Three ties join the two uprights of a lift column from behind; two of them also carry an end stop. 180 a year, all alike.

- The uprights' rear faces lie in one plane, 180 mm apart and 110 mm wide each. Each has two M6 threads per tie, 135 mm from the column's middle and 22 mm above and below the tie's middle.
- The end stop's block sits on the tie's front face. Two M8 screws hold it from behind, 52 and 72 mm to one side of the middle, at mid height.
- If the lift is driven into the stop, it presses 23 mm in front of that face: down with 16 kN, of which 12 come from its drive and 4 from the weight it carries, or up with 12 kN at most.
- The lift's moving shelf passes 5 mm in front of the face, so nothing else may project there.

A plain flat bar does this: 300 x 15 x 80 mm in 6061-T6, sawn to length and drilled. No face needs milling, because the uprights' rear faces set the plane.

The 80 mm stand upright, against the stop's force. With 16 kN acting 62 mm off the middle of a 270 mm span, the bending moment is 16 x 73 x 197 / 270 = 852 Nm, which gives 53 MPa. The force also acts 30.5 mm in front of the bar's middle and twists its shorter side with 356 Nm, about 67 MPa. Together they stay well below the alloy's yield.

All six holes are clearance holes, four for M6 and two for M8, with the screw heads at the back. The shelf's side stays flat. The stop's holes are drilled in every tie, so there is one piece to stock. Turned half round, the same bar holds the stop at the column's other end.

CAD program (CadQuery, mm):

```python
"""Cross tie."""

import cadquery as cq

TIE = (300, 15, 80)
TIE_SCREWS = [(x, z) for x in (-135, 135) for z in (-22, 22)]
BUFFER_X = 62
CLEARANCE = {3: 3.4, 4: 4.5, 5: 5.5, 6: 6.6, 8: 9, 10: 11, 12: 13.5, 16: 17.5, 20: 22}

BUFFER_BLOCK_SCREWS = [(BUFFER_X + x, 0) for x in (-10, 10)]

tie = (
    cq.Workplane("XY")
    .box(*TIE)
    .copyWorkplane(cq.Workplane("XZ", origin=(0, -TIE[1] / 2, 0)))
    .pushPoints(TIE_SCREWS)
    .hole(CLEARANCE[6])
    .pushPoints(BUFFER_BLOCK_SCREWS)
    .hole(CLEARANCE[8])
)

result = tie
```
